Each rear caster of a robotic mower rolls on a hollow roller in two halves, and this is the half that closes the side away from the axle, keeping soil and grass off the bearings. From the joint between the halves, the other half sends in a collar 5 mm long and 37.9 mm in radius, with a bead out to 38.4 mm between 3.2 and 3.7 mm deep; the axle's screw head reaches 16.2 mm in on the centre line. The axis runs 40 mm above the ground, the roller bears up to 100 N in a bump and is dragged sideways in turns, and the mower's yearly 100,000 take 200,000 of these.

Wear and knocks on stone edges suit PA6, and a closed cup is a plain moulding. It snaps over the collar: a lip of 38 mm radius passes the 38.4 mm bead with a stretch of about 1%, then the bead lies in a groove of 38.5 mm. The groove strips off the core, so that the tool needs no slides. A square face toward the mouth, 0.5 mm high, would lock on the core or tear, so that face slopes at 45°, from 38 mm radius at 2.7 mm deep to 38.5 mm at 3.2 mm deep, and the lip stretches by 1.3% as it leaves the core. The bead fits behind the slope with 0.1 mm to spare along the axis, and the lip must still stretch by about 1% before the cap comes off. The mouth is widened to 38.4 mm to start the snap.

At the joint the outside is 40 mm in radius, the axis height. A band 8 mm wide runs beside the joint, and beyond it the surface is slightly lower. The outer edge is rounded to 13 mm, so that the roller slides over the turf in a turn and does not dig in. The closed face is 3 mm thick and lies 23 mm from the joint inside, almost 7 mm clear of the screw head.

CAD program (OpenSCAD, mm):

```openscad
// Roller cap.

$fn = 180;

ROLLER_R = 40;
ROLLER_WIDE = 52;
ROLLER_EDGE = 13;
ROLLER_BAND = 8;

side = ROLLER_WIDE / 2;
r = ROLLER_R;

function xy(corner) = [corner[0], corner[1]];
function unit(v) = v / norm(v);

// The points of an arc that rounds a corner (x, y, radius).
function bend(before, corner, after) =
    let (
        a = unit(xy(corner) - xy(before)),
        b = unit(xy(after) - xy(corner)),
        radius = corner[2],
        turn = atan2(cross(a, b), a * b),
        hand = sign(turn),
        start = xy(corner) - a * radius * tan(abs(turn) / 2),
        centre = start + hand * radius * [-a[1], a[0]],
        heading = atan2(a[1], a[0]),
        steps = ceil($fn / 4)
    )
    [for (i = [0 : steps])
        let (way = heading + turn * i / steps)
        centre + hand * radius * [sin(way), -cos(way)]];

// An outline through corners (x, y) or (x, y, radius).
function outline(corners) =
    let (count = len(corners))
    [for (k = [0 : count - 1])
        each len(corners[k]) > 2
            ? bend(corners[(k + count - 1) % count], corners[k], corners[(k + 1) % count])
            : [corners[k]]];

// From the joint over the raised running band to one side.
roller_face = [
    [ROLLER_R, 0],
    [ROLLER_R - 0.1, -ROLLER_BAND],
    [ROLLER_R - 0.4, -ROLLER_BAND - 0.3],
    [ROLLER_R - 0.7, -ROLLER_WIDE / 2, ROLLER_EDGE]
];

// The inside, from the axis to the groove at the joint.
roller_inside = [
    [0, -side],
    [0, 3 - side],
    [r - 3.6, 3 - side, ROLLER_EDGE - 3],
    [r - 3.1, -5.2],
    [r - 1.5, -5.2],
    [r - 1.5, -3.2],
    [r - 2, -2.7],  // the groove slopes at 45 degrees toward the mouth, to strip off the core
    [r - 2, -0.8],
    [r - 1.6, 0]
];

module half() {
    rotate_extrude()
        polygon(outline(concat(roller_face, roller_inside)));
}

half();
```
